Backbone of one rubber track on a 300 kg mowing robot; 300 a year. Distances run forward from the rear axle's centre.

- Holds three fixed 25 mm axles crosswise at 0, 314 and 674 mm, each kept by a screw with a 12 mm shoulder from above.
- Guides a 40 mm square slide with 0.5 mm wear strips on all four faces. It carries the front axle, at 1,040 mm, and travels 45 back and 15 forward. Its rear end is at 768 mm in the middle position.
- An M8 screw from below, at 878 mm, limits that travel.
- Wheel hubs on both sides, 54 mm apart.
- Two 40 mm square arms from the frame meet its side at 157 and 844 mm.
- Load: 1,470 N on any axle, trebled in shocks; 5.7 kN backward from the tensioning rod, on a lug on top at 800 mm, 53 mm above the axles.
- Mud, water and grit.

The slide needs guiding on four sides, so the beam is itself a square tube and the slide runs inside it. A 50 × 4 mm tube has a 42 mm bore; over its strips the slide measures 41, which leaves 1 mm for glue, play and the scatter of raw tube. Outside, 50 mm leaves 2 mm to each hub.

The front axle bends it most, with the slide fully forward. Its 1,470 N then load the rear arm with 1,470 × 211 / 687 = 451 N. At the slide's rear end, 626 mm on, that makes 282 N m: about 30 MPa, or 90 MPa in a shock. The rod adds 5.7 kN × 53 mm = 302 N m, or 31 MPa. S235 is enough.

The tube is 962 mm long and ends at 928 mm, clear of the front axle even when the slide is fully back. 

It is sawn, and its inner seam is scarfed for the slide. The axle holes go through both walls and are reamed after welding, so that distortion can't tilt the axles. A 10.5 mm hole underneath centres the weld nut for the stop screw.

The model, in OpenSCAD:

```openscad
// Track beam. z runs forward from the tube's rear end, 34 mm behind the rear axle's centre; x points up.
// BEAM_FROM, BEAM_TO and the names in _Y count forward from the track's rear end, 162 mm behind that axle.

$fn = 96;
eps = 0.01;

CARCASS = 19;
LUG_H = 15;
WHEEL_R = 128;
AXLE_Z = WHEEL_R + CARCASS + LUG_H;
AXLES_Y = [AXLE_Z, 476, 836];
AXLE_D = 25;
KEEPER_HOLE = 12.1;
BEAM = [50, 4, 6];  // size, wall, corner radius
BEAM_FROM = 128;
BEAM_TO = 1090;
STOP_Y = 1040;
WELD_NUT_HOLE = 10.5;

module rounded_square(size, radius) {
    offset(r = radius)
        square(size - 2 * radius, center = true);
}

module square_tube(section, start, end) {
    size = section[0];
    wall = section[1];
    radius = section[2];
    translate([0, 0, start])
        linear_extrude(end - start)
            difference() {
                rounded_square(size, radius);
                rounded_square(size - 2 * wall, radius - wall);
            }
}

// Cutters that enter from one side of the tube; side is the angle from +x about z.
module tube_holes(section, side, d, spots, through = false) {
    depth = through ? section[0] + eps : section[1] + 3;
    for (z = spots)
        rotate([0, 0, side])
            translate([section[0] / 2 + eps, 0, z])
                rotate([0, -90, 0])
                    cylinder(d = d, h = depth + eps);
}

difference() {
    square_tube(BEAM, 0, BEAM_TO - BEAM_FROM);
    tube_holes(BEAM, 90, AXLE_D, [for (y = AXLES_Y) y - BEAM_FROM], through = true);
    tube_holes(BEAM, 0, KEEPER_HOLE, [for (y = AXLES_Y) y - BEAM_FROM]);
    tube_holes(BEAM, 180, WELD_NUT_HOLE, [STOP_Y - BEAM_FROM]);
}
```
